Two identical pieces, facing each other, carry a robot's screen hinge above its neck; 600 a year. The neck's flat top lies 115 mm below the tilt axis and has four M4 threads, 15 mm apart across and 30 mm fore and aft, round a 24 mm cable bore. On the axis, a 36 mm long spacer with 10.8 mm spigots stands between the pieces, and springs pinch them against it with 970 N. Friction washers, 26 mm across, run on the outer faces. Outside, each piece takes an M3 stop screw, 26 mm from the axis and 7.5 degrees above level at the front, and two M3 cover screws, 10 mm either side of the axis and 24 mm below it. A cable bundle needs tying on the way up. A sideways push puts 75 N on each piece at the axis.

An L of 3 mm steel does it: laser-cut, bent once, tapped and zinc plated. The upright leg is 42 mm wide and widens to a 65 x 30 mm head, which gives the stop screw its place. The stop hole is repeated at the back, so one piece serves both sides when turned round.

Pinched against the spacer, the pair bends as a portal: 75 N x 57 mm = 4.3 N m at the foot. On the side that lifts, the leg also pulls with 220 N, 12 mm outside the screws, which adds 2.6 N m. The weakest section runs through the two foot screws and the cable opening, with 20 mm of metal left: about 230 MPa, barely under the 235 MPa of yield.

The pivot hole is 11 mm for the spigot. The foot is cut back on a 20 mm circle for the cables, and two 6.5 mm holes, 60 mm below the axis, make a bridge for a tie.

CAD program (CadQuery, mm):

```python
"""Fork cheek."""

import math
import cadquery as cq

NECK_TOP = 1200
TILT_Z, TILT_RANGE = 1315, 15
HINGE_T, FORK_HALF, FORK_W, FORK_HEAD, FORK_SCREWS, FORK_TIE_Z = 3, 21, 42, (65, 30), (15, 30), -60
COVER_SCREWS = [(-10, -24), (10, -24)]
STOP_R = 26
CLEAR = {3: 3.4, 4: 4.5, 5: 5.5, 6: 6.6, 8: 9}  # clearance holes
TIE_HOLE, TIE_PITCH = 6.5, 13  # a pair of holes makes a bridge for a cable tie
SPIGOT_HOLE = 11
SIDES = (1, -1)  # the robot's left, then its right


def sin(degrees):
    return math.sin(math.radians(degrees))


def cos(degrees):
    return math.cos(math.radians(degrees))


STEM_L = TILT_Z - NECK_TOP
STOP_AT = (-STOP_R * cos(TILT_RANGE / 2), STOP_R * sin(TILT_RANGE / 2))

# sheet bent at right angles, with inside radius HINGE_T
sheet = (
    cq.Workplane("XZ")
    .moveTo(1.5, -STEM_L)
    .lineTo(FORK_HALF - 2 * HINGE_T, -STEM_L)
    .radiusArc((FORK_HALF, 2 * HINGE_T - STEM_L), -2 * HINGE_T)
    .lineTo(FORK_HALF, FORK_W)
    .lineTo(FORK_HALF - HINGE_T, FORK_W)
    .lineTo(FORK_HALF - HINGE_T, 2 * HINGE_T - STEM_L)
    .radiusArc((FORK_HALF - 2 * HINGE_T, HINGE_T - STEM_L), HINGE_T)
    .lineTo(1.5, HINGE_T - STEM_L)
    .close()
    .extrude(FORK_HEAD[0], both=True)
)

side = (
    cq.Workplane("YZ")
    .moveTo(0, -STEM_L / 2)
    .rect(FORK_W, STEM_L)
    .extrude(FORK_W)
    .moveTo(0, 0)
    .slot2D(*FORK_HEAD)
    .extrude(FORK_W)
)

side_holes = (
    cq.Workplane("YZ")
    .circle(SPIGOT_HOLE / 2)
    .pushPoints([*((s * STOP_AT[0], STOP_AT[1]) for s in SIDES), *COVER_SCREWS])
    .circle(3 / 2)
    .pushPoints([(s * TIE_PITCH / 2, FORK_TIE_Z) for s in SIDES])
    .circle(TIE_HOLE / 2)
    .extrude(FORK_W)
)

foot_holes = (
    cq.Workplane("XY", origin=(0, 0, -STEM_L))
    .circle(20 / 2)
    .pushPoints([(FORK_SCREWS[0] / 2, s * FORK_SCREWS[1] / 2) for s in SIDES])
    .circle(CLEAR[4] / 2)
    .extrude(HINGE_T)
)

cheek = sheet.intersect(side).cut(side_holes).cut(foot_holes)

result = cheek
```
